- Sits between a copper pole and a silicon wafer in a clamped, sealed switch, and passes force, current and heat.
- Pole: flat tip, 55.4 mm across. Its length can be cut to suit this part's thickness.
- Wafer: 67 mm across, 0.54 mm thick, with an aluminium contact layer. It needs 6 to 15 MPa, spread evenly. On its far face press a contact 52 mm across and, with about 310 N, a gate ring of 58 mm mean diameter.
- A soft ring on the wafer's edge, bore 60.2 mm, stands 2 mm proud of the wafer on this side and centres the part.
- Clamp force 20 kN; 420 A mean; about 600 W.
- Faces slide slightly against each other with every temperature swing, and must not stick.
- Nitrogen inside. 3,000 needed yearly.

Copper pressed straight on silicon would rub it at every swing, because it expands several times as much. Molybdenum is much closer to silicon, and it is stiff and conducts well.

The disc is 60 mm across, which fits the soft ring with 0.2 mm play. It overhangs the pole's tip by 2.3 mm all round, and so backs the wafer under the gate ring, which presses outside that tip. It is 2.4 mm thick. The thin wafer passes the clamp force on to the 52 mm contact: 20,000 N / 2,124 mm² = 9.4 MPa.

Blanks are laser cut from rolled sheet with stock on both faces, tumbled, then lapped flat. A 1 µm sputtered ruthenium layer keeps the molybdenum from sticking to the wafer's aluminium.

The model, in OpenSCAD:

```openscad
// Anode disc.

$fn = 192;

ANODE_DISC_T = 2.4;
CONTACT_D = 60;  // anode disc and gate ring

cylinder(h = ANODE_DISC_T, d = CONTACT_D);
```
